A toy car has a small dish on its nose that children turn and tilt. This part joins the two.
- Nose: a hole 5.3 mm across and 4 mm deep below a flat seat, chamfered at 45° at its far end. Above the seat is a 6.5 mm recess; below it there is 7 mm of free depth.
- Dish: tilts about a level axis 12.4 mm above the seat. Its flat side lies in the upright plane through the middle of the hole. From it stands a split pivot, 4.3 mm across, with springy barbs that catch a 45° chamfer 5.6 mm away.
- Both joints stay where they are put. The dish weighs about 1.2 g, with its weight about 15 mm from the axis.
- Push in and pull out by hand, many times.
- 100,000 a year.

Both joints hold by spring friction, so neither needs a screw or a separate spring.

The foot is a 5.2 mm plug with a finger cut free on one side. The finger is 2 mm wide, about 1 mm thick and 7.6 mm long, and its slits run up past the seat to gain that length. Its barb stands 0.55 mm proud of the hole. The finger is curved like the plug, so its inner edges lie 0.86 mm from its neutral axis and strain by about 3 x 0.86 x 0.55 / 7.6² = 2.5% on the way in. ABS bears about that once, but only some 1.5% many times, so the finger as drawn will tire and lose its grip. Before the part is made, the slits must run 2.8 mm further up, for a finger 10.4 mm long: 3 x 0.89 x 0.55 / 10.4² = 1.4%. It then still presses with about 0.4 N, and the friction of about 0.6 N mm holds against the 0.2 N mm of the dish's weight. At rest it stays bent by 0.25 mm and presses on the hole's chamfer. That takes up the play and holds the angle.

At the top, an eye 8 mm across and 3.4 mm thick stands beside the dish's plane. A hub on its far side makes the 4.4 mm bore 5.6 mm long, so the dish's prongs can be long and soft.

It is moulded in ABS, parted on its axis. A slide from the foot cores it to 3.1 mm, which keeps the wall even.

CAD program (CadQuery, mm):

```python
"""Dish post. The hinge's centre at the origin, its axis along y."""

import math
import cadquery as cq

POST_D = 6.2
POST_SEAT = 15
PLUG_D, PLUG_L, PLUG_PLAY, POST_BORE, POST_FOOT = 5.3, 4, 0.1, 3.1, 9.6
FINGER_W, FINGER_SLIT, FINGER_ROOT, FINGER_SPRING = 2, 0.8, 18.6, 0.25
BARB = 0.3  # of post and pivot; it presses on a chamfer of 45 degrees, takes up the play and lets go by hand
KNUCKLE_Z = 27.4
KNUCKLE_D = 8
KNUCKLE_T = 3.4
PIVOT_D = 4.4
EYE_L, EYE_HUB_D = 5.6, 6.4  # a hub on the far side of the post's eye lets the prongs be long


def turned(profile, plane="XZ"):
    """A solid of revolution about the plane's upright axis from (r, height) corners."""
    return cq.Workplane(plane).polyline(profile).close().revolve(360, (0, 0), (0, 1))


def block(x0, x1, y0, y1, z0, z1):
    """A box between two corners."""
    return cq.Workplane("XY", origin=(x0, y0, z0)).box(x1 - x0, y1 - y0, z1 - z0, centered=False)


def post_bore():
    """Cores the post from its foot."""
    z0, z1 = POST_FOOT - KNUCKLE_Z, -KNUCKLE_D / 2 - 1.4
    tip = POST_BORE / 2 - (z1 - z0) * math.tan(math.radians(0.6))
    return turned([(0, z0), (POST_BORE / 2, z0), (tip, z1), (0, z1)])


foot, catch, seat, root = (z - KNUCKLE_Z for z in (POST_FOOT, POST_SEAT - PLUG_L, POST_SEAT, FINGER_ROOT))
r, crest, side = (PLUG_D - PLUG_PLAY) / 2, PLUG_D / 2 + FINGER_SPRING + BARB, FINGER_W / 2 + FINGER_SLIT
finger = turned([(0, foot), (r - 0.5, foot), (crest, catch - 0.15), (crest, catch), (r, catch + crest - r), (r, root - 0.8), (POST_D / 2, root), (0, root)])
slit_ends = (
    cq.Workplane("XZ", origin=(0, 0.5, root - FINGER_SLIT / 2))
    .rarray(FINGER_W + FINGER_SLIT, 1, 2, 1)
    .circle(FINGER_SLIT / 2)
    .extrude(-4)
)
eye, hub = KNUCKLE_D / 2, EYE_HUB_D / 2
knuckle = turned([(0, 0), (eye, 0), (eye, KNUCKLE_T - 0.3), (eye - 0.3, KNUCKLE_T), (hub + 0.1, KNUCKLE_T), (hub, EYE_L), (0, EYE_L)], "XY")
pivot = PIVOT_D / 2
pin_hole = turned([(0, 0), (pivot + 0.3, 0), (pivot, 0.3), (pivot, EYE_L - BARB), (pivot + BARB, EYE_L), (0, EYE_L)], "XY")

post = (
    turned([(0, catch - 0.5), (r - 0.6, catch - 0.5), (r, catch + 0.3), (r, seat), (POST_D / 2, seat), (POST_D / 2, -2), (0, -2)])
    .cut(block(-side, side, 0.5, 4, foot, root - FINGER_SLIT / 2))
    .union(finger.intersect(block(-FINGER_W / 2, FINGER_W / 2, 0.5, 4, foot, root)))
    .cut(slit_ends)
    .cut(cq.Workplane("XZ").circle(KNUCKLE_D / 2 + 0.15).extrude(5))
    .union(knuckle)
    .cut(pin_hole)
    .cut(post_bore())
)

result = post
```
